An air gripper's housing is closed at one end by this part, which also carries two fixed pistons, lets the air in and holds the jaws down. Datum: the housing's end face, y from its middle, z from its base.

- Housing: 49 wide, 36 high; M3 threads at (±20, 4.5) and (±21.55, 31); 8 mm locating bore, 3 deep, at z 6.25; channel 38 wide above z 12.5; air galleries at (±9.5, 4.5), each with an O-ring sunk in the end face around it.
- Pistons: 22 long, foot 15.97 mm, axes at (±9.5, 22), tips 20.5 mm inside the end face. Each foot has an M3 thread and an air hole, 4 mm either side of its axis, and an O-ring sunk in it around the air hole.
- Jaws: tops at z 31.43, ends 0 to 12 mm from the end face. Their upright plates come within 14.9 mm of it. A jaw can lift with 370 N about 13 mm inside.
- Two M5 hose ports, 7 bar, each feeding the gallery and piston on its own side.
- Must not touch the host at z 0 or y ±24.5. Outward room: 15 mm.
- 600 a year.

A jaw's end moves up to 12 mm away, and its plate comes within 14.9 mm. The hold-down roof is therefore 14.5 mm long: 2.5 mm of jaw stays under it and the plate clears by 0.4 mm. It is 4.5 mm thick. With 370 N on one jaw's half its root sees 77 MPa, low for 7075-T6.

Roof, pilot and 10 mm cover are milled in one piece, then hard anodised because the jaws rub on the roof. The pilot centres the cover and the roof clocks it in the channel. Seats 16 mm across and 1.5 mm deep centre the pistons.

Each port runs straight through to its gallery. A 2.5 mm riser drilled from below takes air up to the piston, and a pressed ball closes its mouth. A round counterbore for the upper screws would break out of the side, so they sit in open notches. The cover stands back 0.2 mm from the base and sides.

The model, in build123d:

```python
"""Port cover."""

from math import copysign, radians, tan
from build123d import *

WIDTH = 49
HEIGHT = 36
WALL = 5.5
CHANNEL = WIDTH - 2 * WALL
COVER_THICK = 10
COVER_RELIEF = 0.2  # the covers stand back from the base and the sides, so that only the body bears on the host
COVER_WIDTH = WIDTH - 2 * COVER_RELIEF
ROOF_LENGTH = 14.5  # longer than the stroke, so that both ends of a jaw stay under a roof
CORNER = 0.5  # chamfer of the long edges
EDGE = 0.3  # chamfer of the end faces, the roof, the pilot, the piston seats and the ports
MOUTH = 0.2  # chamfer of holes and slots
AXIS_Y = CHANNEL / 4
AXIS_Z = 22  # of the pistons, above the housing's base
SLIDE = CHANNEL / 2  # the square that each jaw runs in
FLOOR_Z = AXIS_Z - SLIDE / 2
ROOF_Z = FLOOR_Z + SLIDE  # the roofs hold the jaws down, and take the fingers' pull and tipping moment
PILOT_SEAT_D = 8
PILOT_Z = FLOOR_Z / 2
PILOT_D, PILOT_LENGTH = PILOT_SEAT_D - 0.05, 2.5  # anodising leaves 0.02 of play
ROOF_WIDTH = CHANNEL - 0.09  # anodising leaves 0.03 of play
M5 = (5, 0.8, 4.2)
DRILL_POINT = 118
PORT_Z = 4.5  # ISO metric M5 air ports
PORT_DEPTH = 4.5  # for the stud of a push-in fitting
HEAD_D = 5.5
SCREW_HOLE, COUNTERBORE, COUNTERBORE_DEPTH = 3.4, 6.5, 3.2
LOW_SCREWS = [(side * 20, PORT_Z) for side in (-1, 1)]
HIGH_SCREWS = [(side * (COVER_WIDTH - HEAD_D) / 2, 31) for side in (-1, 1)]  # their heads lie flush with the cover's sides
HOLE_OFFSET = 4  # of the screw, and of the air hole opposite it
SEAT_D, SEAT_DEPTH = 16, 1.5  # H7, left bare: it centres the piston, and the screw clocks it
PORT_PISTONS = [(-AXIS_Y, (0, 1)), (AXIS_Y, (0, 1))]
GALLERIES = [(side * AXIS_Y, PORT_Z) for side in (-1, 1)]
AIR_D = 2.5
PORT_RISER_X = 3.5
FEED_PAST = 0.6  # a feed's full size ends this far behind its riser's axis
RISER_BALL, RISER_SEAT_DEPTH = 3, 2.4
BALL_PRESS = 0.03  # each plug seals on this interference, and is wetted with anaerobic sealant
PORT_RISERS = [(y, AXIS_Z - HOLE_OFFSET) for y, _ in GALLERIES]  # y and top


def point_length(d):
    """How far a drill's point runs ahead of its full diameter."""
    return d / 2 / tan(radians(DRILL_POINT / 2))


def tapped(thread, depth):
    """The steps of a blind tapped hole: the thread, and its tap drill 1.5 pitches deeper."""
    d, pitch, drill = thread
    return (d, depth), (drill, depth + 1.5 * pitch)


def screw_holes(pistons):
    return [(y + HOLE_OFFSET * dy, AXIS_Z + HOLE_OFFSET * dz) for y, (dy, dz) in pistons]


def air_holes(pistons):
    return [(y - HOLE_OFFSET * dy, AXIS_Z - HOLE_OFFSET * dz) for y, (dy, dz) in pistons]


def facing(point, way):
    """A work plane on a face, looking out of it."""
    return Plane(origin=point, z_dir=way).location


class SteppedHole(BasePartObject):
    """A hole under the work plane in steps of (diameter, depth), with a chamfered mouth and a drill's point."""

    def __init__(self, *steps, mouth=0.0, angle=45, point=True):
        radius, depth = steps[0][0] / 2, mouth / tan(radians(angle))
        outline = [(0, 0), (radius + mouth, 0)]
        for number, (d, end) in enumerate(steps):
            if number or mouth:
                outline.append((d / 2, depth))
            outline.append((d / 2, end))
            depth = end
        outline.append((0, depth + point * point_length(steps[-1][0])))
        section = Face(Wire.make_polygon([(r, 0, -z) for r, z in outline]))
        super().__init__(Solid.revolve(section, 360, Axis.Z), mode=Mode.SUBTRACT)


def cover_blank(pistons, riser_x, risers):
    """The cover without its ports: the inner face lies at x = 0 and the roof points to -X."""
    outside = Plane.YZ.offset(COVER_THICK)
    with BuildPart() as cover:
        with BuildSketch(Plane.YZ) as section:
            with Locations((0, COVER_RELIEF)):
                Rectangle(COVER_WIDTH, HEIGHT - COVER_RELIEF, align=(Align.CENTER, Align.MIN))
            chamfer(section.vertices(), CORNER)
        extrude(amount=COVER_THICK)
        inner, outer = cover.faces().filter_by(Axis.X).sort_by(Axis.X)
        chamfer(outer.edges() + inner.edges().filter_by_position(Axis.Z, 0, HEIGHT - CORNER / 4), EDGE)

        # Roof
        with BuildSketch(Plane.YZ) as roof:
            with Locations((0, ROOF_Z)):
                Rectangle(ROOF_WIDTH, HEIGHT - ROOF_Z, align=(Align.CENTER, Align.MIN))
            chamfer(roof.vertices(), EDGE)
        extrude(amount=-ROOF_LENGTH)
        chamfer(cover.faces().sort_by(Axis.X)[0].edges(), EDGE)

        # Pilot
        with BuildSketch(Plane.YZ):
            with Locations((0, PILOT_Z)):
                Circle(PILOT_D / 2)
        extrude(amount=-PILOT_LENGTH)
        chamfer(cover.edges().filter_by(GeomType.CIRCLE).sort_by(Axis.X)[0], EDGE)

        # The upper screws sit in notches that open to the sides, with chamfered rims and lips
        notches = [(copysign(COVER_WIDTH / 2, y), z) for y, z in HIGH_SCREWS]
        with BuildSketch(outside):
            with Locations(notches):
                SlotCenterToCenter(HEAD_D, COUNTERBORE)
                with GridLocations(0, COUNTERBORE, 1, 2):
                    RegularPolygon(EDGE, 4)
        extrude(amount=-COUNTERBORE_DEPTH, mode=Mode.SUBTRACT)
        with BuildSketch(outside.offset(-MOUTH)):
            with Locations(notches):
                SlotCenterToCenter(HEAD_D, COUNTERBORE)
        extrude(amount=MOUTH, taper=-45, mode=Mode.SUBTRACT)
        with Locations([facing((COVER_THICK, y, z), (1, 0, 0)) for y, z in HIGH_SCREWS]):
            SteppedHole((SCREW_HOLE, COVER_THICK), point=False)
        with Locations([facing((COVER_THICK, y, z), (1, 0, 0)) for y, z in LOW_SCREWS + screw_holes(pistons)]):
            SteppedHole((COUNTERBORE, COUNTERBORE_DEPTH), (SCREW_HOLE, COVER_THICK), mouth=MOUTH, point=False)

        # Piston seats, the feeds to the galleries and the piston feet, and the risers between them
        with Locations([facing((0, y, AXIS_Z), (-1, 0, 0)) for y, _ in pistons]):
            SteppedHole((SEAT_D, SEAT_DEPTH), mouth=EDGE, point=False)
        with Locations([facing((0, y, z), (-1, 0, 0)) for y, z in GALLERIES + air_holes(pistons)]):
            SteppedHole((AIR_D, riser_x + FEED_PAST))
        for y, top in risers:
            with Locations(facing((riser_x, y, COVER_RELIEF), (0, 0, -1))):
                SteppedHole((RISER_BALL - BALL_PRESS, RISER_SEAT_DEPTH), (AIR_D, top - COVER_RELIEF), mouth=MOUTH)
    return cover.part


blank = cover_blank(PORT_PISTONS, PORT_RISER_X, PORT_RISERS)
with BuildPart() as cover:
    add(blank)
    with Locations([facing((COVER_THICK, y, z), (1, 0, 0)) for y, z in GALLERIES]):
        SteppedHole(*tapped(M5, PORT_DEPTH), (AIR_D, COVER_THICK), mouth=EDGE, point=False)

result = cover.part
```
